Two uprights of a forklift mast must be kept from racking near their foot, and three units need a home at the same place. One per truck.

Datum: the uprights' back face, the mast's middle, and the lower end of two ears that are welded to the uprights. The ears' inner faces are 640 apart; they stand 55 back and are 280 tall. Lift cylinders run in front and reach 25 behind the datum face.

On the rear go, each with two M6 screws:
- a junction box, 130 right of the middle, screws 124 apart, 150 up;
- an inclinometer in the middle, screws 58 apart, 230 up;
- a hydraulic manifold, 130 left, screws 124 apart, 150 up.

For strength, assume that all 1,000 kg of the load hangs on one upright, and carry 10 kN of shear from one to the other.

A flat plate between the ears does both jobs: it resists racking in its own plane and gives the units a flat, stiff face, which the inclinometer needs.

It is 640 x 260, so 10 mm of each ear stands free above and below for the weld. With 10 kN of shear the bending at the ears is 10 kN x 320 mm = 3.2 kN m. A section 15 thick and 260 high takes that at 19 MPa.

The plate is welded in 30 behind the uprights' back face, 5 clear of the cylinders. Its 15 mm also takes the M6 threads directly, so no nuts are needed on the side where the cylinders run.

S355 plate is laser cut, and the six holes are drilled and tapped. The edges are broken because fitters reach round them, and the plate is powder coated with the mast.

The part in build123d (millimetres):

```python
"""Mast tie.

x runs to the left from the mast's middle, y up from the floor, with the ears' lower end at 290,
and z forward from the rear face, which carries the units.
"""

from build123d import *

SIDES = (-1, 1)  # right, left
TIE_X = 320
TIE_Z = 300
TIE_H = 260
TIE_T = 15
EAR = 7


def outline(points, inset=0):
    """A closed outline; a third number rounds that corner."""
    with BuildSketch() as sketch:
        Polygon(*[p[:2] for p in points], align=None)
        for x, y, radius in (p for p in points if len(p) > 2):
            fillet(sketch.vertices().sort_by_distance((x, y, 0))[0], radius)
        if inset:
            offset(amount=-inset, kind=Kind.INTERSECTION)
    face = sketch.face()
    return face if face.normal_at().Z > 0 else -face


def span(x0, x1, y0, y1, radius=0):
    return outline([(x, y, radius)[: 3 if radius else 2] for x, y in ((x0, y0), (x1, y0), (x1, y1), (x0, y1))])


def holes(d, places, depth=None):
    """Through holes along z, or holes of that depth about each place."""
    with Locations(*places):
        Cylinder(d / 2, depth or 1000, mode=Mode.SUBTRACT)


TIE_UNITS = {"Junction box": (-130, 440, 110), "Inclinometer": (0, 520, 44), "Manifold": (130, 440, 110)}  # x, y, width
TIE_SCREWS = [(x + k * (w / 2 + EAR), z) for x, z, w in TIE_UNITS.values() for k in SIDES]

with BuildPart() as part:
    extrude(span(-TIE_X, TIE_X, TIE_Z, TIE_Z + TIE_H), TIE_T)
    holes(6, TIE_SCREWS)

result = part.part
```
